- Joins a rotor motor, the arm of a quadcopter and the top of its landing leg.
- Datum: where motor axis and arm axis cross; x points outward along the arm, z up.
- Motor: 32 mm base at z = 11, four M3 on a 25 mm circle. Its 56 mm bell turns from z = 19 up.
- Arm: tube, 18 mm bore, ending at x = −27. M3 screws cross it upright at x = −40 and −55.
- Leg: a 14 mm thick block in the plane of arm and motor axis, top at z = −7.2, with M3 cross holes at x = −1 and −16, z = −11.5.
- The motor's 5 mm lead comes through the arm and must pass beside the screws.
- Loads: 33 N thrust, 0.55 N m torque, 46 N up from the leg at landing.
- Rain, vibration, a warm motor. 480 a year.

Three parts meet here from three directions, and a cable has to turn the corner between them. Sintered PA12 makes that as one light piece, with no cores or slides to pay for.

Toward the arm, a 17.6 mm plug reaches 36 mm into the tube, and the two upright screws pin it. Thrust bends it at the tube's end with only 33 N × 27 mm = 0.9 N m. A channel beside the screws leads the motor's cable along the plug and up.

On top, a rim 2 mm high centres the motor's base. Nylon creeps under screw heads, more so when warm. The four holes therefore take knurled brass sleeves, through which each screw clamps metal to metal.

Below, a 30 mm wide keel has a 14.4 mm slot for the leg. Two cheeks of 7.8 mm hold the cross bolts, and a flared mouth guides the leg in.

CAD program (CadQuery, mm):

```python
"""Motor mount. Its origin is where the axes of motor and arm cross."""

import math
import cadquery as cq


def circle_of(r, count, first=0):
    return [(r * math.cos(math.radians(first + 360 * k / count)), r * math.sin(math.radians(first + 360 * k / count))) for k in range(count)]


CLEAR = {2: 2.4, 2.5: 2.9, 3: 3.4, 4: 4.5, 5: 5.5}
SINTER_FIT = 0.2
LEAD_IN = 0.8
ROTOR_R = 355
MOTOR_SCREWS = circle_of(12.5, 4, 45)
ARM_D = 20
ARM_WALL = 1
ARM_R = (121, 328)
POD_BOLTS_R = (300, 315)
MOUNT_D, MOUNT_TOP, MOUNT_SEAT, MOUNT_BOLTS, KEEL = 40, 11, 3.7, [(-1, -11.5), (-16, -11.5)], 30
SLEEVE_FLANGE = (7, 1)
SLEEVE_HOLE = 4.5
MOUNT_PILOT = (32.2, 2)
SHOULDER_T = 14

ARM_LEAD_Y = 5.5

r, neck, plug, rim = MOUNT_D / 2, ARM_R[1] - ROTOR_R, ARM_D / 2 - ARM_WALL - SINTER_FIT, MOUNT_TOP + MOUNT_PILOT[1]
half = SHOULDER_T / 2 + SINTER_FIT

cup = (
    cq.Workplane("XZ")
    .polyline([(0, -7), (r - 3, -7), (r, -2), (r, rim), (0, rim)])
    .close()
    .revolve(360, (0, 0, 0), (0, 1, 0))
    .faces(">Z")
    .edges()
    .fillet(1.5)
)
shoulder = (
    cq.Workplane("YZ", origin=(neck, 0, 0))
    .rect(24, 2 * MOUNT_TOP)
    .extrude(-neck)
    .edges("|X")
    .fillet(4)
)
pilot = cq.Workplane("XY", origin=(0, 0, MOUNT_TOP)).circle(MOUNT_PILOT[0] / 2).extrude(MOUNT_PILOT[1])
keel = (
    cq.Workplane("XZ")
    .polyline([(-24, -6), (-24, -14), (-20, -16), (4, -16), (14, -11), (16, -6)])
    .close()
    .extrude(KEEL / 2, both=True)
)
spigot = (
    cq.Workplane("YZ", origin=(neck, 0, 0))
    .circle(plug)
    .extrude(-36)
    .faces("<X")
    .edges()
    .chamfer(1)
)
body = cup.union(shoulder).cut(pilot).union(keel).union(spigot)

# slot in the keel, with its lead-in
slot = cq.Workplane("XY").box(34.2, 2 * half, 10, centered=(False, True, False)).translate((-30, 0, -17))
flare = (
    cq.Workplane("YZ", origin=(-30, 0, 0))
    .polyline([(half, -16 + LEAD_IN), (half + LEAD_IN, -16), (-half - LEAD_IN, -16), (-half, -16 + LEAD_IN)])
    .close()
    .extrude(34.2)
)
body = body.cut(slot).cut(flare)

body = body.cut(cq.Workplane("XZ").pushPoints(MOUNT_BOLTS).circle(CLEAR[3] / 2).extrude(r, both=True))
body = body.cut(cq.Workplane("XY").pushPoints(MOTOR_SCREWS).circle(SLEEVE_HOLE / 2).extrude(MOUNT_TOP))
body = body.cut(
    cq.Workplane("XY", origin=(0, 0, -17))
    .pushPoints(MOTOR_SCREWS)
    .circle(SLEEVE_FLANGE[0] / 2 + SINTER_FIT)
    .extrude(MOUNT_SEAT + 17)
)
body = body.cut(cq.Workplane("XY", origin=(0, 0, -4)).circle(15 / 2).extrude(MOUNT_TOP + 4))
body = body.cut(
    cq.Workplane("XY")
    .pushPoints([(x - ROTOR_R, 0) for x in POD_BOLTS_R])
    .circle(CLEAR[3] / 2)
    .extrude(r, both=True)
)

# way for the motor's lead
lead = (
    cq.Workplane("XZ", origin=(0, ARM_LEAD_Y - 2.5, 0))
    .moveTo(-65, -3)
    .lineTo(-29, -3)
    .tangentArcPoint((-17, 9), relative=False)
    .lineTo(-17, rim + 1)
    .lineTo(-25, rim + 1)
    .lineTo(-25, 9)
    .tangentArcPoint((-31, 3), relative=False)
    .lineTo(-65, 3)
    .close()
    .extrude(-6)
)

result = body.cut(lead)
```
